This part carries a 17 kg open contactor on an upright, earthed panel. The datum is the panel face, midway between the upper two bolts; y runs down the panel and z away from it.

- Panel bolts: four 3/8 in, at x ±15.9, y 0 and 444.5.
- An insulating base lies on it at z 38, from y 3 to 358, held by M6 bolts at x ±14, y 60 and 345.
- A skirt under the base, 34 × 216 mm with 10 mm corners, hangs 16 mm down, centred on y 218. It surrounds live screws, so nothing may enter it.
- A cable duct under the base starts at x −34.9, between y 135 and 205. Stay clear of it.
- The centre of mass is at most 160 mm from the panel.
- It must earth itself through the panel bolts.
- 2,000 a year.

The part has to bridge 444.5 mm, hold a flat seat 38 mm off the panel and conduct to earth. Sheet steel does all three: 3 mm DC01, laser-cut flat and then pressed.

The channel is painted against rust, and paint insulates: on the feet it could keep the panel bolts from earthing the channel. So a 22 mm circle round each panel bolt's hole is masked before painting, on both faces of the foot. That bares all that a 3/8 in bolt's 20.6 mm washer covers. The bare steel is greased once the paint is dry, and again at mounting, against rust.

The middle is a U, 62 mm wide, which stays 3.9 mm clear of the duct. Its flanges stop 6 mm short of the panel, so only the feet touch it. Each foot is 55 mm wide with two 10.4 mm holes.

The weight tips the contactor with 167 N × 0.16 m = 27 N m, or 60 N on a pair of bolts. Over 15 mm to the riser that bends the foot with 60 × 15/(55 × 3²/6) = 11 MPa. The weight also pulls along the panel, with 84 N on each riser. Over the riser's 35 mm that makes 84 × 35/(55 × 3²/6) = 36 MPa, even if one end takes all the bending; DC01 yields at 140 MPa or more. Two darts pressed across each foot's bend stiffen it against shaking.

A 35 × 217 mm opening leaves 0.5 mm round the skirt. Inside bend radii equal the sheet's thickness, and reliefs at the corners separate the flange bends from the feet.

The part in build123d (millimetres):

```python
"""Channel."""

from build123d import *

UP = (Align.CENTER, Align.CENTER, Align.MIN)
CLEAR = {5: 5.5, 6: 6.6, 8: 9, 10: 11}  # clearance holes
MOUNT_X, MOUNT_Y, MOUNT_D = 31.8, 444.5, 10.4  # NEMA size 6 panel pattern for 3/8 in bolts
CHANNEL_W, CHANNEL_H, CHANNEL_T, FLANGE_Z = 62, 38, 3, 6
FOOT_W, FOOT_END, RISER_Y, WEB_Y = 55, 13, 15, 25
DART_X, DART_H, DART_R = 9.5, 6, 4.5
BASE_BOLTS = [(x, y) for y in (60, 345) for x in (-14, 14)]
KEEL_Y = 218
KEEL_L = 216
KEEL_W = 34


def outline(*corners):
    """A polygon; a corner's third number is its radius."""
    with BuildSketch() as shape:
        Polygon(*[c[:2] for c in corners], align=None)
        for x, y, radius in (c for c in corners if len(c) == 3):
            fillet(shape.vertices().sort_by_distance((x, y, 0))[0], radius)
    face = shape.face()
    return face if face.normal_at().Z > 0 else -face


def channel_form(inset):
    """All that lies under the channel's upper face (inset 0) or under its lower face (inset CHANNEL_T)."""
    top, sole, riser, floor = CHANNEL_H - inset, CHANNEL_T - inset, RISER_Y + inset, -15 - inset
    side, convex, concave = CHANNEL_W / 2 - inset, 2 * CHANNEL_T - inset, CHANNEL_T + inset
    with BuildPart() as form:
        with BuildSketch(Plane.YZ):
            add(outline((-30, floor), (-30, sole), (riser, sole, concave), (riser, top, convex), (WEB_Y, top), (WEB_Y, floor)))
        extrude(amount=FOOT_W / 2, both=True)
        with BuildSketch(Plane.XZ.offset(-WEB_Y)):
            add(outline((-side, floor), (-side, top, convex), (side, top, convex), (side, floor)))
        extrude(amount=WEB_Y - MOUNT_Y / 2)
        with BuildSketch(Plane((0, RISER_Y, CHANNEL_T), x_dir=(1, 0, 0), z_dir=(0, -1, -1))):  # darts across the foot's bend
            with Locations((-DART_X, -inset * 2 ** 0.5), (DART_X, -inset * 2 ** 0.5)):
                add(outline((-9, DART_H - 9), (0, DART_H, DART_R - inset), (9, DART_H - 9)))
        extrude(amount=12, both=True)
        mirror(about=Plane.XZ.offset(-MOUNT_Y / 2))
    return form.part


t, middle = CHANNEL_T, (0, MOUNT_Y / 2)
with BuildPart() as channel:
    add(channel_form(0))
    add(channel_form(t), mode=Mode.SUBTRACT)
    with BuildSketch():
        with Locations(middle):
            Rectangle(CHANNEL_W, MOUNT_Y + 2 * FOOT_END)
            with GridLocations(MOUNT_X, MOUNT_Y, 2, 2):
                Circle(MOUNT_D / 2, mode=Mode.SUBTRACT)  # masked to 22 on both faces before painting, for the earth
            with GridLocations(FOOT_W, MOUNT_Y + 2 * FOOT_END, 2, 2):
                Rectangle(7, 7, rotation=45, mode=Mode.SUBTRACT)
            with GridLocations(CHANNEL_W, MOUNT_Y - 2 * WEB_Y + t, 2, 2):  # bend reliefs
                Rectangle(4 * t, t, mode=Mode.SUBTRACT)
        with Locations(*BASE_BOLTS):
            Circle(CLEAR[6] / 2, mode=Mode.SUBTRACT)
        with Locations((0, KEEL_Y)):
            RectangleRounded(KEEL_W + 1, KEEL_L + 1, 10.5, mode=Mode.SUBTRACT)
    extrude(amount=CHANNEL_H, mode=Mode.INTERSECT)
    with Locations(middle):
        Box(CHANNEL_W, MOUNT_Y - 2 * WEB_Y, FLANGE_Z, align=UP, mode=Mode.SUBTRACT)
    with Locations((*middle, FLANGE_Z)), GridLocations(CHANNEL_W - t, 0, 2, 1):  # the flanges run on beside the feet
        Box(t, MOUNT_Y - 2 * (RISER_Y + t), CHANNEL_H - FLANGE_Z - 3 * t, align=UP)

result = channel.part
```
